This upper half of a fixture clamp's housing (3,000 a year, weld spatter) is measured from the output axis at the seam: x to the head, y to the front, z up. It holds a 28 mm output bush at z 10 to 20 with an O-ring outside it, a 15 mm input bush at (-69, -5), and a track plate backed at y -52.6 that takes 13.3 kN rearward from a 22 mm roller at x 31.5, z 10.2 to 20.2; the slider's tail reaches z 17.3. Dowels at (-122.5, -3) and (8, -60.5) join the lower half, an end block sits at x -126.5, a sensor cassette enters from the rear, and the fixture meets y 12, y -80 and z 24, with a 12 mm groove 3.5 deep at x -77.5, 10 H7 holes at x -55 and M10 threads at x -100, on y -10 and -60. Beyond x -32 the face drops to z 23.5, because the arm's legs swing past at z 24. The slider's nose stops on the end wall at x 43.5, and an M8 set screw from the front at x 26, z 7 stops the crank.

The shell has to carry a large force between roller and shaft inside a fixed 24 mm thickness. I forge it in aluminium 6061-T6, with 4° of draft from the seam, and mill the mounting faces. The linkage's pockets are cut from the seam side.

The roller groove is 20.5 deep, which leaves a 3 mm floor. The tail's groove stops at 17.5, because the locating groove crosses it from outside and 3 mm must remain there too. The input bush runs out to z 24 and stands up to 5 mm into the locating groove between y -12.1 and 2.1. A full-length key would hit it, and a shorter bush wouldn't free the groove, because the 12 mm input shaft runs out through the bush and itself stands 3.5 mm into the groove. So I ask the fixture's designer for a key that ends at y -13 or further back, which leaves it 67 mm of groove from the rear face. The wall behind the track plate is about 9 mm thick at the seam opposite the locked roller, and meets the floor in R2. That corner needs a load test.

The head dowel has a round hole and locates the shell. The base dowel has a slot 0.3 mm longer than wide, in line with both, so it only stops rotation and the hole distance may scatter. Outside the O-ring a 25.4 mm lip keeps spatter off it.

The part in build123d (millimetres):

```python
"""Upper shell."""

import functools
import math
from collections import namedtuple
from build123d import *

Bore = namedtuple("Bore", "kind d depth drill drill_depth mouth")
DRILL_POINT = 118
LEAD_IN = 0.5
SHELL_T = 24
HEAD_T = 23.5
STEP_X = -32
BASE_X = -126.5
TOP_X = 51.5
FRONT_Y, REAR_Y = 12, -80  # Euro mounting faces of size 50, 55 long between their shoulders
RECESS_X = (-91.5, -36.5)
PAD_Y, LUG_BEVEL = -83.5, 1.5
HEAD_FRONT_Y, FOOT_FRONT_Y = 22.5, 20
SHELL_DRAFT = 4
FORGE_STOCK = 1.5
SLOPE_Y, SLOPE_ANGLE = -69.8, 14.5  # the sloping back, where it crosses x = 0
SLOPE_FOOT_X, LUG_X = -22.5, -29.5
FRONT_CORNER_R, REAR_CORNER_R = 12, 20
KEYWAY_X, KEYWAY_W, KEYWAY_DEEP = -77.5, 12, 3.5  # locating groove 12 N9
PANEL_AT, PANEL_SIZE, PANEL_DEEP, PANEL_R = (-63, -34.5), (10, 41), 1.2, 2
SIDE_ROWS = (-10, -60)  # Euro side mount: 10 H7 dowel holes and M10 threads, 50 x 45
SIDE_DOWEL_X, SIDE_THREAD_X = -55, -100
SIDE_DOWEL = Bore("ream", 10, 9, 9.8, 9.5, 11)
SIDE_THREAD = Bore("tap", 10, 10, 8.5, 12.3, 11)
FACE_Z, FACE_DOWEL_X, FACE_THREAD_XS = 15, -63.5, (-47.5, -79.5)  # Euro front and rear mount: 8 H7 and M8, 30 x 32
FACE_DOWEL = Bore("ream", 8, 7.5, 7.8, 8, 8.6)
FACE_THREAD = Bore("tap", 8, 10, 6.8, 12, 8.6)
SHELL_DOWELS = [(-122.5, -3), (8, -60.5)]
SHELL_DOWEL_D = 6
DOWEL_SLOT, DOWEL_SLOT_DEEP = 0.3, 17  # the upper shell is located by the dowel in the head; a slot in line with both lets the other only clock it
OPEN_SCREW = (-32, -3.5)
BLIND_SCREWS = [(-101, 6), (41, 12.5), (-25, -66)]
SHELL_THREAD = Bore("tap", 6, 15.5, 5, 17.5, 6.6)
CRANK = 30
SLIDE_Y = -30
OVER_CENTRE = 1.5
INPUT_AT = (-69, -5)
LEVER = 44
SLOT_X = -61.5  # driver slot behind the roller pin
FORK_NOSE = 12
LEVER_HUB_R, LEVER_TIP_R = 11.5, 7
LEVER_BACK = (20, -5, 20)
ROLLER_D = 21.96
OUTPUT_BUSH = (25, 28, 10)
SEAL_SEAT_D = 27.5
SEAL_SEAT_W = 2
BUSH = (12, 15, 20, 18, 1.5)  # ISO 2795: bore, outside, length, flange diameter and thickness
SEAT_TIGHT = 0.02
ROOM_Z, LEVER_ROOM_Z = 10, 4.3
FLANGE_SEAT_D, FLANGE_SEAT_Z = 19, 5.5  # the input bush's flange is sunk into the floor of the lever's room
END_WALL_X = CRANK + OVER_CENTRE + FORK_NOSE  # the fixed stop behind dead centre
ROOM_CORNERS = [(END_WALL_X, 12.5, 15.5), (16, 12.5, 0), (2, 15.5, 0), (-14, 6, 0), (-24, -16.8, 6), (-125, -16.8, 5.2), (-123, -57.2, 5.2),
                (-1.5, -57.2, 6), (8, -42.5, 6), (END_WALL_X, -42.5, 6)]
HUB_ROOM_R, LEVER_GAP, LEVER_ROOM_HEEL = 16, 0.8, (-80, -24, 8)
GROOVE_W, GROOVE_Z, GUIDE_GROOVE_Z = 22.1, 20.5, 17.5
TRACK_X = (-47, 43)
TRACK_W = 11.6
TRACK_R = 5
TRACK_GAP = 0.02
TRACK_END_PLAY = 0.1
TRACK_ROOT_R = 1
TRACK_FOOT_R = 2  # the radius at the foot of the wall that backs the track plate
GROOVE_ENDS = (-46, TRACK_X[1] + TRACK_END_PLAY - GROOVE_W / 2)
TRACK_Y = SLIDE_Y - ROLLER_D / 2 - TRACK_GAP
TRACK_BACK_Y = TRACK_Y - TRACK_W
GROOVE_Y = TRACK_Y + GROOVE_W / 2
GUIDE_GROOVE_YS = (TRACK_BACK_Y, 2 * SLIDE_Y - TRACK_Y)  # with the track plate in it, 0.15 clear of the guide plate on each side
TRACK_SCREW_X, TRACK_SCREW_Z, TRACK_SCREW_SEAT = 17.5, 15.5, -57
M4_CLEAR, M4_COUNTERBORE = 4.5, 7.5
LIP_D = 25.4  # the lip that keeps spatter off the seal
SLOT_SPAN, SLOT_Z = (-122, RECESS_X[1]), 6  # rear slot for the sensor cassette
STOP_X = 26
STOP_Z = 7
STOP_THREAD = Bore("tap", 8, 12.5, 6.8, 14.5, 9.8)
BLOCK_ROWS, BLOCK_SCREW_Z = (SLIDE_Y + 37.5, SLIDE_Y - 37.5), 16
BLOCK_THREAD = Bore("tap", 6, 12, 5, 14, 6.6)
BLOCK_DOWEL_AT = (-58, 17)
BASE_DOWEL = Bore("ream", 3.98, 6.5, 3.8, 7, 4.6)
CASSETTE_SCREW_X = -121.3
CASSETTE_SCREW_Z = 15
CASSETTE_THREAD = Bore("tap", 5, 8.5, 4.2, 10, 5.6)


def polar(length, angle):
    return length * math.cos(math.radians(angle)), length * math.sin(math.radians(angle))


def lever_at(slide):
    """The lever's angle when the roller pin stands there."""
    return -math.degrees(math.acos((slide + SLOT_X - INPUT_AT[0]) / LEVER))


SLIDE_LOCKED = CRANK + OVER_CENTRE
LEVER_LOCKED = lever_at(SLIDE_LOCKED)


def outline(corners):
    """A face through (x, y, corner radius) points."""
    with BuildSketch() as s:
        with BuildLine():
            Polyline(*[c[:2] for c in corners], close=True)
        face = make_face(mode=Mode.PRIVATE).face()
        add(face if face.normal_at().Z > 0 else -face)
        for x, y, r in corners:
            if r:
                fillet(s.vertices().sort_by_distance((x, y, 0))[0], r)
    return s.sketch


def rectangle(xs, ys, r=0):
    return outline([(xs[0], ys[0], r), (xs[1], ys[0], r), (xs[1], ys[1], r), (xs[0], ys[1], r)])


def belt(circles):
    """A face whose edge runs anticlockwise round (x, y, radius) circles; a negative radius is a hollow."""
    spans = []
    for (x0, y0, r0), (x1, y1, r1) in zip(circles, circles[1:] + circles[:1]):
        out = math.degrees(math.atan2(y1 - y0, x1 - x0) - math.acos((r0 - r1) / math.hypot(x1 - x0, y1 - y0)))
        spans.append((Vector(x0, y0) + Vector(polar(r0, out)), Vector(x1, y1) + Vector(polar(r1, out))))
    with BuildSketch() as s:
        with BuildLine():
            for (a, b), (c, _) in zip(spans, spans[1:] + spans[:1]):
                Line(a, b)
                TangentArc(b, c, tangent=b - a)
        make_face()
    return s.sketch


def turned(points):
    """A solid of revolution about z through (radius, z) points."""
    with BuildPart() as p:
        with BuildSketch(Plane.XZ):
            add(outline([(r, z, 0) for r, z in points]))
        revolve(axis=Axis.Z)
    return p.part


def point_length(drill):
    return drill / 2 / math.tan(math.radians(DRILL_POINT / 2))


def blind(b):
    """The room of a blind hole, from z = 0 down."""
    return turned([(0, 0), (b.mouth / 2, 0), (b.d / 2, (b.d - b.mouth) / 2), (b.d / 2, -b.depth), (b.drill / 2, -b.depth),
                   (b.drill / 2, -b.drill_depth), (0, -b.drill_depth - point_length(b.drill))])


def through(d, length, near=0.3, far=0.3):
    """The room of a through hole with its chamfers, from z = 0 down."""
    r = d / 2
    return turned([(0, 0), (r + near, 0), *([(r, -near)] if near else []), *([(r, far - length)] if far else []), (r + far, -length), (0, -length)])


def facing(at, way):
    """A place at that point whose z points that way."""
    return Plane(origin=at, z_dir=way).location


def slope_y(x):
    return SLOPE_Y + x * math.tan(math.radians(SLOPE_ANGLE))


def shell_outline():
    """The forged outline at the seam; it stands over the faces that are milled."""
    base, pad, recess = BASE_X - 2 * FORGE_STOCK, PAD_Y - 2 * FORGE_STOCK, FRONT_Y + 2 * FORGE_STOCK
    left, right = RECESS_X[0] + 2 * FORGE_STOCK, RECESS_X[1] - 2 * FORGE_STOCK
    return outline([(base, pad, 3), (LUG_X, pad, 3), (SLOPE_FOOT_X, slope_y(SLOPE_FOOT_X), 8), (TOP_X, slope_y(TOP_X), REAR_CORNER_R),
                    (TOP_X, HEAD_FRONT_Y, FRONT_CORNER_R), (right, HEAD_FRONT_Y, 2.5), (right - 3, recess, 3), (left + 3, recess, 3),
                    (left, FOOT_FRONT_Y, 2.5), (base, FOOT_FRONT_Y, 3)])


def panel_outline():
    with BuildSketch() as s:
        with Locations(PANEL_AT):
            RectangleRounded(*PANEL_SIZE, PANEL_R)
    return s.sketch


def room_outline():
    with BuildSketch() as s:
        add(outline(ROOM_CORNERS))
        Circle(HUB_ROOM_R)
    return s.sketch


def lever_room_outline():
    """What the lever sweeps in front of the slide."""
    locked = Location((*INPUT_AT, 0), LEVER_LOCKED)
    tip, back = (locked * Pos(LEVER, 0)).position, (locked * Pos(*LEVER_BACK[:2])).position
    return belt([(*INPUT_AT, LEVER_HUB_R + LEVER_GAP), LEVER_ROOM_HEEL, (tip.X, tip.Y, LEVER_TIP_R + LEVER_GAP), (back.X, back.Y, LEVER_BACK[2] + LEVER_GAP)])


def groove_outline():
    """The groove that the roller runs in."""
    with BuildSketch() as s:
        with Locations((sum(GROOVE_ENDS) / 2, GROOVE_Y)):
            SlotCenterToCenter(GROOVE_ENDS[1] - GROOVE_ENDS[0], GROOVE_W)
    return s.sketch


def track_seat_outline():
    """The seat of the track plate behind the groove; it runs on past the root of the plate's tail."""
    x0, x1 = TRACK_X[0] - 2 * TRACK_ROOT_R - TRACK_R, TRACK_X[1] + TRACK_END_PLAY
    return outline([(x0, TRACK_BACK_Y, TRACK_R), (x1, TRACK_BACK_Y, TRACK_R), (x1, GROOVE_Y, 0), (x0, GROOVE_Y, 0)])


def guide_groove_outline(past=1):
    return rectangle((BASE_X - past, GROOVE_ENDS[0]), GUIDE_GROOVE_YS)


def slot_outline(past=1):
    return rectangle(SLOT_SPAN, (PAD_Y - past, TRACK_Y))


@functools.cache
def shell_body():
    """All that the two shells share, as the upper one has it."""
    far = 120
    with BuildPart() as p:
        extrude(shell_outline(), SHELL_T, taper=SHELL_DRAFT)
        # milled faces: base, rear pad, front and rear mounting faces, the step under the arm, the locating groove
        for xs, ys in (((BASE_X - 10, BASE_X), (-far, far)), ((BASE_X, 0), (-far, PAD_Y)), (RECESS_X, (FRONT_Y, far)), (RECESS_X, (-far, REAR_Y))):
            extrude(rectangle(xs, ys), SHELL_T, mode=Mode.SUBTRACT)
        extrude(outline([(RECESS_X[1], PAD_Y, 0), (RECESS_X[1] + LUG_BEVEL, PAD_Y, 0), (RECESS_X[1], PAD_Y + LUG_BEVEL, 0)]), SHELL_T, mode=Mode.SUBTRACT)
        with BuildSketch(Plane.XY.offset(HEAD_T)):
            add(rectangle((STEP_X, far), (-far, far)))
        extrude(amount=SHELL_T, mode=Mode.SUBTRACT)
        with BuildSketch(Plane.XY.offset(SHELL_T)):
            with Locations((KEYWAY_X, 0)):
                Rectangle(KEYWAY_W, 2 * far)
        extrude(amount=-KEYWAY_DEEP, mode=Mode.SUBTRACT)
        with BuildSketch(Plane.XY.offset(SHELL_T)):
            add(panel_outline())
        extrude(amount=-PANEL_DEEP, taper=7, mode=Mode.SUBTRACT)
        # room for the linkage
        for sketch, depth in ((room_outline(), ROOM_Z), (lever_room_outline(), LEVER_ROOM_Z), (groove_outline(), GROOVE_Z),
                              (guide_groove_outline(), GUIDE_GROOVE_Z), (slot_outline(), SLOT_Z)):
            extrude(sketch, depth, dir=(0, 0, 1), mode=Mode.SUBTRACT)
        with BuildPart(mode=Mode.SUBTRACT) as track_seat:
            extrude(track_seat_outline(), GROOVE_Z)
            fillet(track_seat.edges().group_by(Axis.Z)[-1].sort_by(Axis.Y)[:-1], TRACK_FOOT_R)
        # seats of the output bush, its seal and the input bush
        seat, bottom, seal = OUTPUT_BUSH[1] / 2, ROOM_Z + OUTPUT_BUSH[2], SEAL_SEAT_D / 2
        add(turned([(0, ROOM_Z), (seat + LEAD_IN, ROOM_Z), (seat, ROOM_Z + LEAD_IN), (seat, bottom), (seal, bottom), (seal, bottom + SEAL_SEAT_W),
                    (LIP_D / 2, bottom + SEAL_SEAT_W), (LIP_D / 2, SHELL_T), (0, SHELL_T)]), mode=Mode.SUBTRACT)
        with Locations((*INPUT_AT, SHELL_T)):
            add(through(BUSH[1] - SEAT_TIGHT, SHELL_T - FLANGE_SEAT_Z, near=0, far=LEAD_IN), mode=Mode.SUBTRACT)
        with BuildSketch():
            with Locations(INPUT_AT):
                Circle(FLANGE_SEAT_D / 2)
        extrude(amount=FLANGE_SEAT_Z, mode=Mode.SUBTRACT)
        # mounting holes
        for x, hole in ((SIDE_DOWEL_X, SIDE_DOWEL), (SIDE_THREAD_X, SIDE_THREAD)):
            with Locations(*[(x, y, SHELL_T) for y in SIDE_ROWS]):
                add(blind(hole), mode=Mode.SUBTRACT)
        for y, way in ((FRONT_Y, 1), (REAR_Y, -1)):
            with Locations(facing((FACE_DOWEL_X, y, FACE_Z), (0, way, 0))):
                add(blind(FACE_DOWEL), mode=Mode.SUBTRACT)
            with Locations(*[facing((x, y, FACE_Z), (0, way, 0)) for x in FACE_THREAD_XS]):
                add(blind(FACE_THREAD), mode=Mode.SUBTRACT)
        # holes for the end block and the track plate's screw
        with Locations(*[facing((BASE_X, y, BLOCK_SCREW_Z), (-1, 0, 0)) for y in BLOCK_ROWS]):
            add(blind(BLOCK_THREAD), mode=Mode.SUBTRACT)
        with Locations(facing((BASE_X, *BLOCK_DOWEL_AT), (-1, 0, 0))):
            add(blind(BASE_DOWEL), mode=Mode.SUBTRACT)
        with Locations(facing((TRACK_SCREW_X, REAR_Y, TRACK_SCREW_Z), (0, -1, 0))):
            CounterBoreHole(M4_CLEAR / 2, M4_COUNTERBORE / 2, TRACK_SCREW_SEAT - REAR_Y, TRACK_Y - REAR_Y)
        # threads of the closed stop and the cassette's screw
        with Locations(facing((STOP_X, HEAD_FRONT_Y, STOP_Z), (0, 1, 0))):
            add(blind(STOP_THREAD), mode=Mode.SUBTRACT)
        with Locations(facing((CASSETTE_SCREW_X, PAD_Y, CASSETTE_SCREW_Z), (0, -1, 0))):
            add(blind(CASSETTE_THREAD), mode=Mode.SUBTRACT)
    return p.part


def outer_face(x):
    return HEAD_T if x > STEP_X else SHELL_T


def dowel_slot_outline():
    (x0, y0), (x1, y1) = SHELL_DOWELS
    with BuildSketch() as s:
        with Locations((x0, y0)):
            SlotCenterToCenter(DOWEL_SLOT, SHELL_DOWEL_D, rotation=math.degrees(math.atan2(y1 - y0, x1 - x0)))
    return s.sketch


with BuildPart() as p:
    add(shell_body())
    for x, y in SHELL_DOWELS:
        with Locations((x, y, outer_face(x))):
            add(through(SHELL_DOWEL_D, outer_face(x)), mode=Mode.SUBTRACT)
    extrude(dowel_slot_outline(), DOWEL_SLOT_DEEP, mode=Mode.SUBTRACT)
    with Locations((*OPEN_SCREW, SHELL_T)):
        add(through(SHELL_THREAD.d, SHELL_T), mode=Mode.SUBTRACT)
    with Locations(*[facing((x, y, 0), (0, 0, -1)) for x, y in BLIND_SCREWS]):
        add(blind(SHELL_THREAD), mode=Mode.SUBTRACT)

result = p.part
```
